- Houses the cable drum of a finger drive and carries one end of its shaft.
- Datum: the shaft's axis is z, with z = 0 on the drive's mounting plate.
- Clutch ring: ends at z = 12.5, bore 16 mm. Three M1.6 screws and three 1.5 mm pins come through it, alternating on a 9.55 mm radius.
- Ball bearing, 5 x 8 x 2, at z = 12 to 14. The shaft's other bearing is centred at z = 22.4.
- Drum: hub 8.5 mm across from z = 14.8, flanges 14.4 mm across from 17.2 to 21. A 1.5 mm cross pin at z = 16 is driven in once the drum is in place.
- The cable leaves at y = -6.5, z = 18.3, toward -x, with up to 94 N. Its sheath ends in an M3 adjusting barrel, screwed in by 4 mm.
- A second cap with a 16.37 mm spigot closes the end at z = 25.
- The cable must stay visible. 20 a year.

The cable's pull puts 94 x (22.4 - 18.3) / 9.4 = 41 N on this bearing, and the sheath pushes back with 94 N. Aluminium 6061 is ample, and turning keeps the diameters true.

A 15.96 mm spigot centres the cap in the clutch ring. It is turned together with the bearing's seat, so the shaft runs central to the clutch. Behind the seat, a 13 mm space clears the drum's hub and a 16.4 mm chamber clears its flanges. The body is 22 mm across, which leaves 2.8 mm of wall.

A lug at y = -6.5 gives the M3 thread a flat face at x = -11.5 and about 6.5 mm of metal before the chamber. Two 2 mm holes at z = 16, on opposite sides, admit the cross pin and its drift. A side window from z = 18 to 22.5 shows the cable, and an M2 set screw holds the second cap.

CAD program (CadQuery, mm):

```python
"""Output cap. It carries the cam shaft's first bearing, houses the capstan and holds the sheath's adjuster."""

import math
import cadquery as cq

PITCH = {1.6: 0.35}
EDGE = 0.3  # lead-in chamfers
PX = (1, 0, 0)
PY = (0, 1, 0)
PZ = (0, 0, 1)


def polar(radius, angle):
    return radius * math.cos(math.radians(angle)), radius * math.sin(math.radians(angle))


CORNER = 1.5  # inside corners that a cutter leaves
ADJUSTER_D = 3
STACK_D = 22
STACK_R = STACK_D / 2
BEARING = (5, 8, 2)  # MR85
SEAT_FIT = 0.01
SEAT_D = BEARING[1] - SEAT_FIT
RING_Z = (5.5, 12.5)
RING_BORE = 16
SPIGOT_H = 0.5
LUG_R = 9.55
CLUTCH_SCREWS, CLUTCH_PINS = (30, 150, 270), (90, 210, 330)
CLUTCH_PIN = (1.5, 8, 3.5)  # diameter, length, depth in the cap
OUTPUT_BEARINGS = (12, 21.4)
CAPSTAN_R = 6.5
DRUM_Z = 19
CROSS_PIN_Z = 16
ROPE_Z = DRUM_Z - 0.7  # where the rope leaves the drum
HUB_ROOM, CHAMBER_D, CHAMBER_Z, WINDOW = (13, 14.6), 16.4, (17, 25), (6, 18, 22.5)  # window: the x beyond which the wall is cut away, then z from and to
LUG_X, LUG_HALF = -11.5, 3  # the adjuster's lug
CAP_SCREW_Z = 23.3

SPIGOT_D = RING_BORE - 0.04
LAND_D, EARED_D = BEARING[1] - 1, 30  # the shoulder behind a bearing; the blank of a cap that has a lug or ears
OUTPUT_CAP = [
    (SPIGOT_D / 2 - 0.15, RING_Z[1] - SPIGOT_H),
    (SPIGOT_D / 2, RING_Z[1] - SPIGOT_H + 0.15),
    (SPIGOT_D / 2, RING_Z[1]),
    (EARED_D / 2, RING_Z[1]),
    (EARED_D / 2, CHAMBER_Z[1]),
    (CHAMBER_D / 2 + EDGE, CHAMBER_Z[1]),
    (CHAMBER_D / 2, CHAMBER_Z[1] - EDGE),
    (CHAMBER_D / 2, CHAMBER_Z[0]),
    (HUB_ROOM[0] / 2, CHAMBER_Z[0]),
    (HUB_ROOM[0] / 2, HUB_ROOM[1]),
    (LAND_D / 2, HUB_ROOM[1]),
    (LAND_D / 2, OUTPUT_BEARINGS[0] + BEARING[2]),
    (SEAT_D / 2, OUTPUT_BEARINGS[0] + BEARING[2]),
    (SEAT_D / 2, OUTPUT_BEARINGS[0] + 0.2),
    (SEAT_D / 2 + 0.2, OUTPUT_BEARINGS[0]),
]
SHEATH_MOUTH = (LUG_X, -CAPSTAN_R, ROPE_Z)


def bore(at, along, d, depth):
    return cq.Solid.makeCylinder(d / 2, depth, cq.Vector(*at), cq.Vector(*along))


# A blind thread has its tap drill's depth beyond it.
OUTPUT_CAP_HOLES = []
for a in CLUTCH_SCREWS:
    mouth = (*polar(LUG_R, a), RING_Z[1])
    OUTPUT_CAP_HOLES.append(bore(mouth, PZ, 1.6, 4.2))
    OUTPUT_CAP_HOLES.append(bore(mouth, PZ, 1.6 - PITCH[1.6], 4.2 + 2 * PITCH[1.6]))
OUTPUT_CAP_HOLES += [bore((*polar(LUG_R, a), RING_Z[1]), PZ, CLUTCH_PIN[0], CLUTCH_PIN[2]) for a in CLUTCH_PINS]
OUTPUT_CAP_HOLES += [
    bore((0, -STACK_R, CAP_SCREW_Z), PY, 2, 3.5),
    bore(SHEATH_MOUTH, PX, ADJUSTER_D, 10),
    # for the cross pin and its drift
    bore((STACK_R + 1, 0, CROSS_PIN_Z), (-1, 0, 0), 2, 6),
    bore((-STACK_R, 0, CROSS_PIN_Z), PX, 2, 5),
]

# The lug's sides, and where its sloping end runs into the stack's round
lug_low, lug_high = -CAPSTAN_R - LUG_HALF, LUG_HALF - CAPSTAN_R
dx, dy = -STACK_R + 0.1 - LUG_X, -lug_high
a = dx**2 + dy**2
b = LUG_X * dx + lug_high * dy
c = LUG_X**2 + lug_high**2 - STACK_R**2
t = (-b - math.sqrt(b**2 - a * c)) / a
lug_end = (LUG_X + t * dx, lug_high + t * dy)

# The blend between the lug's low side and the round
blend_r = CORNER + 0.1
blend_y = lug_low - blend_r
blend_x = -math.sqrt((STACK_R + blend_r) ** 2 - blend_y**2)
share = STACK_R / (STACK_R + blend_r)

# The stack's round with what stands out from it, blended in.
plan = (
    cq.Workplane("XY")
    .moveTo(LUG_X, lug_high)
    .lineTo(LUG_X, lug_low + 1)
    .tangentArcPoint((LUG_X + 1, lug_low), relative=False)
    .lineTo(blend_x, lug_low)
    .tangentArcPoint((blend_x * share, blend_y * share), relative=False)
    .threePointArc(polar(STACK_R, 45), lug_end)
    .close()
    .extrude(CHAMBER_Z[1])
)

cap = (
    cq.Workplane("XZ")
    .polyline(OUTPUT_CAP)
    .close()
    .revolve(360, (0, 0, 0), (0, 1, 0))
    .intersect(plan)
)

# window to the rope
cap = cap.cut(
    cq.Workplane("XY", origin=(WINDOW[0], -STACK_R, WINDOW[1]))
    .box(STACK_R + 1 - WINDOW[0], STACK_D, WINDOW[2] - WINDOW[1], centered=False)
)

cap = cap.newObject([cap.val().cut(*OUTPUT_CAP_HOLES)]).clean()

result = cap
```
